This part joins a 107 kg weld gun to a robot's wrist. It goes onto the wrist first; the gun follows and must come off without disturbing it.

Datum: centre of the robot's face, x along the gun.

- Robot flange, 160 mm across: six M10 threads on a 125 mm circle, the first on x; a recess 80 H7, 8 mm deep; a 10 mm pin hole on the same circle at 30°. The pin is held in this part.
- Gun's flat underside, 168 mm wide: M10 threads at x ±102, y ±45. Two 10 mm dowels stand 22 mm out of it at x ±102, y 0.
- Load: the gun's weight, 1.05 kN, in every attitude, plus the robot's accelerations and up to 0.76 kN from the panel at the caps.
- Needed: 300 a year.

The two screw patterns have to be tightened from opposite sides. The six flange screws enter from the gun's side, and their heads lie in 11 mm deep counterbores so that the gun sits flat. The four gun screws enter from the robot's side at 111 mm radius, outside the 80 mm radius of the flange, so a key reaches them with the adaptor in place.

The plate is 25 mm thick: it swallows the 22 mm dowels and leaves 14 mm under every head. At 132 mm wide it keeps 3 mm of metal beside the flange screws' counterbores. A spigot of 79.98 mm, 6 mm high, centres it in the recess, and a 63 mm bore takes out weight.

Aluminium 6061 keeps it light. It is milled, with the spigot and dowel holes in the first set-up so that they agree. The gun's dowels slip into 10.03 mm holes; the flange pin is pressed into a 9.98 mm one.

The model, in FreeCAD:

```python
"""Robot adaptor."""

import math
import FreeCAD as App
import Part
from FreeCAD import Vector

FULCRUM_HEIGHT = 179
EDGE_BREAK = 1
FRAME_BOTTOM = -128
BOTTOM_T = 20
SOLE = FRAME_BOTTOM - BOTTOM_T
FLANGE_PCD = 125
FLANGE_PILOT = 80
FLANGE_PILOT_L = 6
FLANGE_FIT = 0.02
FLANGE_BORE = 63
ADAPTOR_L = 236
ADAPTOR_W = 132
ADAPTOR_R = 8
ADAPTOR_T = FULCRUM_HEIGHT + SOLE - FLANGE_PILOT_L
ADAPTOR_SCREWS = [(x, y) for x in (-102, 102) for y in (-45, 45)]
ADAPTOR_DOWELS = [(-102, 0), (102, 0)]
DOWEL_PRESS = 0.02
DOWEL_PLAY = 0.03


def polar(r, angle, about=(0, 0)):
    return about[0] + r * math.cos(math.radians(angle)), about[1] + r * math.sin(math.radians(angle))


CLEAR = {3: 3.4, 4: 4.5, 5: 5.5, 6: 6.6, 8: 9, 10: 11, 16: 17.5}
COUNTERBORE = {5: (9.5, 6), 6: (11, 6.5), 8: (14.5, 9), 10: (17.5, 11)}
UP = Vector(0, 0, 1)
DOWN = Vector(0, 0, -1)


def drilled(at, way, d, depth, seat):
    # counterbore: diameter, depth
    hole = Part.makeCylinder(d / 2, depth, Vector(*at), way)
    return hole.fuse(Part.makeCylinder(seat[0] / 2, seat[1], Vector(*at), way))


def bored(at, way, d, depth, lead=0.5):
    # chamfer or countersink at the mouth
    hole = Part.makeCylinder(d / 2, depth, Vector(*at), way)
    return hole.fuse(Part.makeCone(d / 2 + lead, d / 2, lead, Vector(*at), way))


def reamed(at, way, d, depth):
    return bored(at, way, d, depth, lead=0.4)


FLANGE_PIN_AT = polar(FLANGE_PCD / 2, 30)
ADAPTOR_SCREW_HOLES = [drilled((*at, 0), UP, CLEAR[10], ADAPTOR_T, seat=COUNTERBORE[10]) for at in ADAPTOR_SCREWS]
ADAPTOR_HOLES = ADAPTOR_SCREW_HOLES + [
    bored((0, 0, -FLANGE_PILOT_L), UP, FLANGE_BORE, ADAPTOR_T + FLANGE_PILOT_L),
    *[reamed((*at, 0), UP, 10 + DOWEL_PLAY, ADAPTOR_T) for at in ADAPTOR_DOWELS],
    reamed((*FLANGE_PIN_AT, 0), UP, 10 - DOWEL_PRESS, ADAPTOR_T),
    *[drilled((*polar(FLANGE_PCD / 2, a), ADAPTOR_T), DOWN, CLEAR[10], ADAPTOR_T, seat=COUNTERBORE[10]) for a in range(0, 360, 60)],
]

plate = Part.makeBox(ADAPTOR_L, ADAPTOR_W, ADAPTOR_T, Vector(-ADAPTOR_L / 2, -ADAPTOR_W / 2, 0))
plate = plate.makeFillet(ADAPTOR_R, [e for e in plate.Edges if e.BoundBox.ZLength > ADAPTOR_T / 2])

pilot = Part.makeCylinder((FLANGE_PILOT - FLANGE_FIT) / 2, FLANGE_PILOT_L, Vector(0, 0, -FLANGE_PILOT_L))
pilot = pilot.makeChamfer(EDGE_BREAK, [e for e in pilot.Edges if e.CenterOfMass.z < -FLANGE_PILOT_L + 0.01])

plate = plate.fuse(pilot).removeSplitter()
for hole in ADAPTOR_HOLES:
    plate = plate.cut(hole)

result = plate.removeSplitter()
Part.show(result)
```
